Design the upright plate that carries one track's running gear under a small indoor robot. Datum: x rearward, z up from the floor, y inward from the plate's outer face.

- Deck underside: z 92.6, with 4 mm holes at x −55, −35, 60 and 78, y 10.5. M3 screws come from above.
- Gearmotor, on the inner face: 12 mm boss at x −107.3, z 53; six M3 on a 31 mm circle centred 7 mm higher, the first level with that centre.
- Four arm pivots, 6 mm sleeves: x −51.6, −7.9, 35.8, 79.5; z 39.5.
- Each arm has a 6 mm spacer 18 mm from its pivot, at 80° from +x towards +z. The plate must stop it 3° forward and 19° rearward of there.
- Spring anchors, M3: 24.5 ahead of and 42.5 above each pivot.
- Idler screw, M4: z 52, adjustable 3 mm either side of x 108.

One wheel may put 64 N on its arm, 27 mm outboard. 500 a year.

Everything on this plate lies in one plane except the deck joint, so it is one flat cut with two folded tabs. I use 1.9 mm aluminium 5052-H32, laser-cut, folded inward and left bare. All pivot, motor and anchor holes come from the same cut, which keeps wheels and sprocket in line without machining.

The tabs are 36 and 34 mm long and reach 17 mm inward under the deck. Each has two 4.2 mm holes for M3 clinch nuts, so the deck screws need no spanner below.

The lower edge runs at z 37.3 up to the last pivot and at z 44 behind it. Round lobes of 10 mm radius drop below it to surround the 6.2 mm pivot holes. The arm stops are curved slots 7 mm wide, cut short by the 0.5 mm play each side of the spacer, so contact comes exactly at 3° and 19°. The boss hole is 12.3 mm and centres the motor. The idler slot is 4.3 mm wide with 6 mm of travel. Three spare 3.4 mm holes sit beside the anchors.

The model, in FreeCAD:

```python
"""Left frame."""

from math import asin, cos, degrees, radians, sin, tan
import FreeCAD as App
import Part
from FreeCAD import Vector

SHEET = 1.9
BEND = 2 * SHEET  # outside radius of a bend
M3_HOLE = 3.4
CLINCH_HOLE = 4.2
DECK_Z = 94.5
FRAME_Y = 86
SPROCKET = Vector(-107.3, 0, 53)
WHEEL_Z = 24.5
WHEEL_1_X = -63.3
WHEEL_STEP = 43.7
WHEEL_X = [WHEEL_1_X + k * WHEEL_STEP for k in range(4)]
IDLER_SLOT_X, IDLER_Z, IDLER_ADJUST = 108, 52, 3
FRAME_FOOT, FRAME_FRONT, FRAME_REAR, FRAME_TAIL_Z, LOBE_R = 37.3, -128.5, 120, 44, 10
FRAME_TOP = DECK_Z - SHEET
TABS, TAB_W, TAB_SCREW_Y, TAB_EDGE = ((-63, -27), (52, 86)), 17, 75.5, 8
TAB_SCREW_X = [x for x0, x1 in TABS for x in (x0 + TAB_EDGE, x1 - TAB_EDGE)]
ARM_L = 19
ARM_ANGLE = 232
DROOP, BUMP = -3, 19  # from where the empty robot rides; a wheel on its bump stop clears the hanging one ahead of it
TAIL_L = 18
TAIL_ANGLE = 80
STOP_D = 6
STOP_SLOT_W = 7
PIVOT_HOLE = 6.2
ANCHOR, SPARE_HOLE = Vector(-24.5, 0, 42.5), Vector(7.5, 0, 42.5)  # from the pivot
SHAFT_OFFSET = 7
BOSS_D = 12
MOTOR_PCD = 31


def polar(r, angle, about):
    return about + Vector(r * cos(radians(angle)), 0, r * sin(radians(angle)))


def rounded(corners):
    """The arcs, as three points each, that round the corners (x, z, radius) of a polygon; corners (x, z) get none."""
    points = [Vector(c[0], 0, c[1]) for c in corners]
    arcs = []
    for before, at, after, corner in zip(points[-1:] + points[:-1], points, points[1:] + points[:1], corners):
        if len(corner) == 3:
            r = corner[2]
            back, ahead = (before - at).normalize(), (after - at).normalize()
            half = back.getAngle(ahead) / 2
            middle = at + (back + ahead).normalize() * (r / sin(half) - r)
            arcs.append((at + back * (r / tan(half)), middle, at + ahead * (r / tan(half))))
    return arcs


def lobe(pivot, z0, z1, r=1.5):
    """The arcs round the underside of a pivot, blended into the edges at z0 before it and z1 after it."""
    a0 = 180 - degrees(asin((z0 - r - pivot.z) / (LOBE_R + r)))
    a1 = 360 + degrees(asin((z1 - r - pivot.z) / (LOBE_R + r)))
    c0, c1 = polar(LOBE_R + r, a0, pivot), polar(LOBE_R + r, a1, pivot)
    start, end = polar(LOBE_R, a0, pivot), polar(LOBE_R, a1, pivot)
    return [
        (polar(r, 90, c0), polar(r, (a0 - 90) / 2, c0), start),
        (start, polar(LOBE_R, (a0 + a1) / 2, pivot), end),
        (end, polar(r, (a1 - 90) / 2, c1), polar(r, 90, c1)),
    ]


def plate(arcs):
    """An upright sheet whose outline runs through the arcs, with straight lines between them."""
    edges = []
    for last, arc in zip(arcs[-1:] + arcs[:-1], arcs):
        if last[2].distanceToPoint(arc[0]) > 1e-6:
            edges.append(Part.LineSegment(last[2], arc[0]).toShape())
        edges.append(Part.Arc(*arc).toShape())
    return Part.Face(Part.Wire(edges)).extrude(Vector(0, SHEET, 0))


def hole(d, at):
    return Part.makeCylinder(d / 2, SHEET, at, Vector(0, 1, 0))


PIVOTS = [polar(-ARM_L, ARM_ANGLE, Vector(x, 0, WHEEL_Z)) for x in WHEEL_X]
ANCHORS = [p + ANCHOR for p in PIVOTS]
MOTOR_HOLES = [polar(MOTOR_PCD / 2, a, SPROCKET + Vector(0, 0, SHAFT_OFFSET)) for a in range(0, 360, 60)]


def frame_web():
    """The upright plate of a side frame, up to where its tabs bend."""
    top, last = FRAME_TOP - BEND, PIVOTS[-1].x
    stop_gap = degrees((STOP_SLOT_W - STOP_D) / 2 / TAIL_L)  # the stop spacer meets the slot's ends
    arcs = rounded([(FRAME_FRONT, FRAME_FOOT, 14), (last, FRAME_FOOT), (last, FRAME_TAIL_Z), (FRAME_REAR, FRAME_TAIL_Z, 7),
                    (FRAME_REAR, 64, 8), (FRAME_REAR + 64 - top, top, 3), (-108, top, 3), (-122, 81, 8), (FRAME_FRONT, 69, 8)])
    lobes = []
    for pivot in PIVOTS[:-1]:
        lobes += lobe(pivot, FRAME_FOOT, FRAME_FOOT)
    lobes += lobe(PIVOTS[-1], FRAME_FOOT, FRAME_TAIL_Z)
    web = plate(arcs[:1] + lobes + arcs[1:])

    cuts = [hole(PIVOT_HOLE, p) for p in PIVOTS]
    cuts += [hole(M3_HOLE, p) for p in ANCHORS + MOTOR_HOLES + [p + SPARE_HOLE for p in PIVOTS[:3]]]
    cuts.append(hole(BOSS_D + 0.3, SPROCKET))
    rear = Vector(IDLER_SLOT_X + IDLER_ADJUST, 0, IDLER_Z)
    front = Vector(IDLER_SLOT_X - IDLER_ADJUST, 0, IDLER_Z)
    cuts.append(plate([tuple(polar(4.3 / 2, a, rear) for a in (-90, 0, 90)),
                       tuple(polar(4.3 / 2, a, front) for a in (90, 180, 270))]))
    r = STOP_SLOT_W / 2
    a0, a1 = TAIL_ANGLE - BUMP + stop_gap, TAIL_ANGLE - DROOP - stop_gap
    for pivot in PIVOTS:
        outer = tuple(polar(TAIL_L + r, a, pivot) for a in (a0, (a0 + a1) / 2, a1))
        inner = tuple(polar(TAIL_L - r, a, pivot) for a in (a1, (a0 + a1) / 2, a0))
        cuts.append(plate([
            outer,
            (outer[2], polar(r, a1 + 90, polar(TAIL_L, a1, pivot)), inner[0]),
            inner,
            (inner[2], polar(r, a0 - 90, polar(TAIL_L, a0, pivot)), outer[0]),
        ]))
    return web.cut(cuts)


def tab(x0, x1):
    """A tab with its bend, from the top of the web."""
    z = FRAME_TOP - BEND
    k = cos(radians(45))
    a, b = Vector(x0, TAB_W, FRAME_TOP), Vector(x0, BEND, FRAME_TOP)
    c, d = Vector(x0, 0, z), Vector(x0, SHEET, z)
    e, f = Vector(x0, BEND, FRAME_TOP - SHEET), Vector(x0, TAB_W, FRAME_TOP - SHEET)
    section = Part.Wire([
        Part.LineSegment(a, b).toShape(),
        Part.Arc(b, Vector(x0, BEND - BEND * k, z + BEND * k), c).toShape(),
        Part.LineSegment(c, d).toShape(),
        Part.Arc(d, Vector(x0, BEND - SHEET * k, z + SHEET * k), e).toShape(),
        Part.LineSegment(e, f).toShape(),
        Part.LineSegment(f, a).toShape(),
    ])
    return Part.Face(section).extrude(Vector(x1 - x0, 0, 0))


frame = frame_web().fuse([tab(x0, x1) for x0, x1 in TABS]).removeSplitter()
frame = frame.cut([Part.makeCylinder(CLINCH_HOLE / 2, SHEET, Vector(x, FRAME_Y - TAB_SCREW_Y, FRAME_TOP - SHEET))
                   for x in TAB_SCREW_X])

result = frame
Part.show(result)
```
